Heights z are from a micro servo's underside; x is from its middle.

- Job: carry motor, gears and potentiometer between two 23 x 12 mm covers that meet it at z = 5.6 and 15.4.
- Motor, from below: 10 mm can, flats 8 mm apart across x, axis x = -6.14, shoulder z = 14.2, nose 4.0 mm.
- Gear pin: 1.0 mm, x = -0.5, lower end z = 12.4. The gear on it rests at z = 15.1; a moulding stub may hang from its underside, 1.9 mm off axis.
- Feedback shaft: 1.2 mm, x = 5.5; its collar rests at z = 14.95.
- Potentiometer on that axis: 9.2 mm wide, top z = 11.95, two hooks catching at z = 15.05.
- Four 1.0 mm screws pass at x = ±10.2, y = ±4.7.
- The bottom cover's lip, 0.4 mm thick and 0.5 mm high, enters along both sides and the motor end. The lead's three 0.9 mm cores leave side by side through the lower seam at the other end.
- The top cover holds the upper ends of pin and shaft, the shaft's by way of the output gear.
- Pin and shaft each push sideways with up to 20 N.
- Moulded running bores may come out 0.04 mm small; the pin's hole, 0.02 mm small to 0.045 mm large.
- 0 to 50 °C, damp; 50,000 a year.

Everything hangs on one floor, so I put all three axes in a single moulding and no joint adds to their position error at the floor. The upper ends of pin and shaft depend on the top cover too, which the rims on this part locate with 0.04 mm of play each way. PA6-GF30 is stiff enough for a 1.1 mm floor and flows into the thin walls round the screws.

The floor lies at z = 13.85 to 14.95, open above and below, so cores from both sides form it. The shaft runs in a 1.245 mm bore, 3 mm long: 0.045 mm of play still turns when the bore comes out 0.04 mm small. The pin is pressed 2.7 mm deep into a boss whose top is the first gear's thrust pad. Round the pad the floor is relieved, so the gear's moulding stub passes clear. The pin's 0.99 mm hole may come out at 1.035 mm, which by itself would leave the pin 0.035 mm loose. So three crush ribs, each 0.04 mm high, stand in the hole; even in the widest one they leave only 0.955 mm for the 1.0 mm pin.

A partition and two ribs hold the motor's flats with 0.06 mm each side and take its torque. Windows let the potentiometer's hooks catch on the floor; four ramped ribs pinch its body so that it cannot turn. The screw holes widen from a 1.15 mm waist toward both ends, to release both cores.

The model, in CadQuery:

```python
"""Middle case."""

from math import radians, sqrt, tan
import cadquery as cq

LENGTH = 23.0
WIDTH = 12.0
CORNER_R = 0.6
WALL = 0.9
DRAFT = 0.5
LOWER_SEAM = 5.6
UPPER_SEAM = 15.4
DECK = 21.0
LIP_T, LIP_H, LIP_SIDE, LIP_END = 0.4, 0.5, 17.0, 6.0
LIP_PLAY, LEAD_IN, BREAK = 0.07, 0.15, 0.1
REGISTER_X, REGISTER_H, REGISTER_PLAY = 7.0, 0.4, 0.04  # locates the top cover
FLOOR_UNDER = 13.85
FLOOR_TOP = 14.95
PAD_H = 0.15
RIB_T, PARTITION_Z, MOTOR_RIB_Y = 0.8, 8.5, 2.0
SCREW_INSET = 1.3
SCREW_HOLE_D = 1.15
POST_R = 1.4
SCREW_X, SCREW_Y = LENGTH / 2 - SCREW_INSET, WIDTH / 2 - SCREW_INSET
SCREWS = [(sx * SCREW_X, sy * SCREW_Y) for sx in (-1, 1) for sy in (-1, 1)]
STAGES = [(0.2, 9, 47), (0.25, 9, 39), (0.4, 7, 23), (0.4, 7, 23)]
CENTRES = [m * (pinion + wheel) / 2 for m, pinion, wheel in STAGES]
OUTPUT_X = 5.5
PIN_X = OUTPUT_X - CENTRES[3]
SWELL_ROOM = 0.04  # the first mesh stands wider by what its plain nylon grows in damp and heat
MOTOR_X = PIN_X - CENTRES[0] - SWELL_ROOM
FACES, WHEEL_GAPS = [0.7, 1.2, 1.4, 4.0], [0.2, 0.3, 0.2, 0.2]  # each wheel's width and the room over it
RUNNING_PLAY = 0.045
SLIP = 0.02
WHEEL_Z = [FLOOR_TOP + PAD_H + sum(FACES[:k]) + sum(WHEEL_GAPS[:k]) for k in range(4)]
GATE_RELIEF_D = 5.0
GATE_RELIEF = 0.4
PIN_D = 1.0
PIN_L = 12.0
PIN_TOP = 24.4
PIN_PRESS = 0.01
PIN_HOLE_SPARE = 0.25
PIN_Z = PIN_TOP - PIN_L
PIN_BOSS_D = 2.6
SHAFT_D = 1.2
SHAFT_BOSS_D = 3.0
CRUSH, CRUSH_RIB_R = 0.04, 0.12  # height and radius of the ribs that grip the gear pin
MOTOR_D = 10.0
MOTOR_FLATS = 8.0
MOTOR_TOP = 14.2
MOTOR_PLAY = 0.06
MOTOR_ENTRY = 0.15
MOTOR_NOSE_D = 4.0
POT_TOP, POT_H, POT_W, POT_BACK, POT_FRONT, POT_CORNER = 11.95, 2.5, 9.2, 4.2, 4.5, 1.6
HOOK_W = 2.0
HOOK_T = 0.5
HOOK_PLAY = 0.1
POT_ROOM, POT_RIBS_X, POT_GRIP, POT_RAMP = 0.2, (-3.2, 2.2), 0.03, 1.2
WIRE_D = 0.9
LEAD_BITE = 0.1


def level(z, x=0.0):
    return cq.Workplane("XY", origin=(x, 0, z))


def corner_post(r):
    """A corner post in plan: round about its screw, run out into both walls."""
    side = 4 * SCREW_INSET + 2 * r
    return cq.Sketch().rect(side, side).vertices().fillet(r).reset()


def room_plan(inset=0.0, round_motor=False):
    """The inside of the case in plan; beside the motor, the walls and two posts are hollowed to cradle its can."""
    post_x, post_y = LENGTH / 2 + SCREW_INSET, WIDTH / 2 + SCREW_INSET
    plan = (
        cq.Sketch()
        .rect(LENGTH - 2 * (WALL + inset), WIDTH - 2 * (WALL + inset))
        .push([(sx * post_x, sy * post_y) for sx in (-1, 1) for sy in (-1, 1)])
        .face(corner_post(POST_R + inset), mode="s")
        .reset()
    )
    if round_motor:
        plan = (
            plan.push([(MOTOR_X, 0)])
            .circle(MOTOR_D / 2 + MOTOR_ENTRY)
            .reset()
            .clean()
            .rect(LENGTH - 2 * (WALL + inset), WIDTH, mode="i")
            .clean()
        )
    return plan


def pot_plan(room=0.0):
    """The potentiometer's body in plan, about its middle."""
    return (
        cq.Sketch()
        .rect(POT_BACK + POT_FRONT + 2 * room, POT_W + 2 * room)
        .vertices(">X")
        .chamfer(POT_CORNER + room * (2 - sqrt(2)))
        .reset()
    )


def lead_way():
    """The way out for the lead, half in each side of the lower seam; a ridge in each half bites into the insulation."""
    ridges = (
        cq.Workplane("XZ", origin=(LENGTH / 2 - WALL / 2, 0, LOWER_SEAM))
        .rarray(1, WIRE_D + 2 * LEAD_BITE, 1, 2)
        .circle(2 * LEAD_BITE)
        .extrude(WIDTH, both=True)
    )
    return (
        cq.Workplane("YZ", origin=(LENGTH / 2, 0, LOWER_SEAM))
        .slot2D(3 * WIRE_D + 0.15, WIRE_D)
        .extrude(2 * WALL, both=True)
        .cut(ridges)
    )


def rims(part, radius, z, x=0.0):
    """The round edges of that radius at that height, about the axis at x."""
    return part.edges().filter(
        lambda e: e.geomType() == "CIRCLE"
        and abs(e.radius() - radius) < 0.01
        and (e.Center() - cq.Vector(x, 0, z)).Length < 0.01
    )


tall = UPPER_SEAM - LOWER_SEAM
windows = (
    level(FLOOR_UNDER, OUTPUT_X)
    .rarray(1, POT_W - 2 * HOOK_T + 2 * WALL, 1, 2)
    .rect(HOOK_W + 2 * HOOK_PLAY, 2 * WALL + HOOK_PLAY)
    .extrude(FLOOR_TOP - FLOOR_UNDER)
)
room = (
    room_plan(round_motor=True)
    .push([(OUTPUT_X + (POT_FRONT - POT_BACK) / 2, 0)])  # two posts give way to the potentiometer's corners
    .face(pot_plan(POT_ROOM))
    .reset()
    .clean()
)

# A rim at each end, clear of the first wheel, locates the top cover
register = (
    level(UPPER_SEAM)
    .placeSketch(room_plan(REGISTER_PLAY))
    .extrude(REGISTER_H)
    .edges(">Z")
    .chamfer(BREAK)
    .union(level(FLOOR_TOP).rect(LENGTH - WALL, WIDTH - WALL).extrude(UPPER_SEAM - FLOOR_TOP))
    .cut(level(FLOOR_TOP).placeSketch(room_plan(RIB_T)).extrude(DECK - FLOOR_TOP))
    .cut(level(FLOOR_TOP).rect(2 * REGISTER_X, WIDTH - 2 * WALL).extrude(DECK - FLOOR_TOP))
)

outline = cq.Sketch().rect(LENGTH, WIDTH).vertices().fillet(CORNER_R).reset()
case = (
    level(LOWER_SEAM)
    .placeSketch(outline)
    .extrude(tall, taper=DRAFT)
    .cut(level(LOWER_SEAM).placeSketch(room).extrude(FLOOR_TOP - LOWER_SEAM, taper=DRAFT))
    .cut(level(FLOOR_TOP).rect(LENGTH - WALL, WIDTH - WALL).extrude(UPPER_SEAM - FLOOR_TOP))
)

# Gear floor with windows for the potentiometer's hooks
gear_floor = (
    level(FLOOR_UNDER)
    .rect(LENGTH - WALL, WIDTH - WALL)
    .extrude(FLOOR_TOP - FLOOR_UNDER)
    .cut(windows)
)
case = case.union(gear_floor).union(register)

# Motor pocket: a partition, two ribs, a seat and a hole for the nose
under_floor = cq.Plane(origin=(0, 0, FLOOR_UNDER), xDir=(1, 0, 0), normal=(0, 0, -1))
to_flat = MOTOR_FLATS / 2 + MOTOR_PLAY
pocket = (
    cq.Workplane(under_floor)
    .moveTo(MOTOR_X + to_flat + WALL / 2, 0)
    .rect(WALL, WIDTH - WALL)
    .pushPoints([(MOTOR_X - to_flat - WALL / 2, y) for y in (-MOTOR_RIB_Y, MOTOR_RIB_Y)])
    .rect(WALL, RIB_T)
    .extrude(FLOOR_UNDER - PARTITION_Z, taper=DRAFT)
)
seat = (
    cq.Sketch()
    .circle(MOTOR_D / 2 + MOTOR_PLAY)
    .rect(MOTOR_FLATS + 2 * MOTOR_PLAY, 2 * MOTOR_D, mode="i")
)
nose_r = (MOTOR_NOSE_D + SLIP) / 2
case = (
    case.union(pocket)
    .cut(level(FLOOR_UNDER, MOTOR_X).placeSketch(seat).extrude(MOTOR_TOP - FLOOR_UNDER))
    .cut(level(MOTOR_TOP, MOTOR_X).circle(nose_r).extrude(WALL))
)
case = rims(case, nose_r, MOTOR_TOP, MOTOR_X).chamfer(LEAD_IN)

# Boss of the gear pin: a thrust pad for the first gear, in a relief that clears its gate
hole_r, hole_z = (PIN_D - PIN_PRESS) / 2, PIN_Z - PIN_HOLE_SPARE
relief = cq.Solid.makeCone(
    GATE_RELIEF_D / 2, GATE_RELIEF_D / 2 + GATE_RELIEF, GATE_RELIEF,
    cq.Vector(PIN_X, 0, WHEEL_Z[0] - GATE_RELIEF),
)
boss = cq.Solid.makeCone(
    PIN_BOSS_D / 2 - 0.05, PIN_BOSS_D / 2, WHEEL_Z[0] - hole_z + RIB_T,
    cq.Vector(PIN_X, 0, hole_z - RIB_T),
)
case = (
    case.cut(cq.Workplane(obj=relief))
    .union(cq.Workplane(obj=boss))
    .cut(level(hole_z, PIN_X).circle(hole_r).extrude(WHEEL_Z[0] - hole_z))
)
case = rims(case, hole_r, WHEEL_Z[0], PIN_X).chamfer(LEAD_IN)

# Three crush ribs grip the pin even in the widest hole; the round mouth over them guides it in
case = case.union(
    level(hole_z, PIN_X)
    .polarArray(hole_r - CRUSH + CRUSH_RIB_R, 0, 360, 3)
    .circle(CRUSH_RIB_R)
    .extrude(WHEEL_Z[0] - 2 * LEAD_IN - hole_z)
)

# Bearing of the feedback shaft, with the ribs that seat the potentiometer
rib_l = LENGTH / 2 - OUTPUT_X - WALL / 2
bearing = (
    cq.Sketch()
    .circle(SHAFT_BOSS_D / 2)
    .rect(RIB_T, POT_W - 4 * HOOK_T)
    .push([(rib_l / 2, 0)])
    .rect(rib_l, RIB_T)
    .reset()
    .clean()
)
shaft_r = (SHAFT_D + RUNNING_PLAY) / 2
case = (
    case.union(level(POT_TOP, OUTPUT_X).placeSketch(bearing).extrude(FLOOR_UNDER - POT_TOP))
    .cut(level(POT_TOP, OUTPUT_X).circle(shaft_r).extrude(FLOOR_TOP - POT_TOP))
)
case = rims(case, shaft_r, FLOOR_TOP, OUTPUT_X).chamfer(BREAK)

# Four ribs with ramps pinch the potentiometer's sides, so that it cannot turn
crest, foot, wall_y = POT_W / 2 - POT_GRIP, POT_TOP - POT_H, WIDTH / 2 - WALL + BREAK
lean = tan(radians(DRAFT))
rib = [
    (crest - (FLOOR_UNDER - POT_TOP) * lean, FLOOR_UNDER),
    (crest + POT_H * lean, foot),
    (wall_y, foot - POT_RAMP),
    (wall_y, FLOOR_UNDER),
]
for x in POT_RIBS_X:
    for side in (-1, 1):
        case = case.union(
            cq.Workplane("YZ", origin=(OUTPUT_X + x, 0, 0))
            .polyline([(side * y, z) for y, z in rib])
            .close()
            .extrude(RIB_T / 2, both=True)
        )

# Rebate for the bottom cover's lip, lead notch and screw holes
# The lip runs along both sides and the motor end, so that it fits one way only
rebate = (
    level(LOWER_SEAM)
    .rect(LIP_SIDE + 6 * LIP_PLAY, WIDTH - 2 * (WALL - LIP_T - LIP_PLAY))
    .moveTo(-LENGTH / 2 + WALL - LIP_T - LIP_PLAY + WALL, 0)
    .rect(2 * WALL, LIP_END + 6 * LIP_PLAY)
    .extrude(LIP_H + BREAK)
)
case = case.cut(rebate).cut(lead_way())
waist, mouth = SCREW_HOLE_D / 2, SCREW_HOLE_D / 2 + tall / 2 * tan(radians(DRAFT))
for z, r0, r1 in ((LOWER_SEAM, mouth, waist), (LOWER_SEAM + tall / 2, waist, mouth)):
    for x, y in SCREWS:
        case = case.cut(cq.Workplane(obj=cq.Solid.makeCone(r0, r1, tall / 2, cq.Vector(x, y, z))))

result = case
```
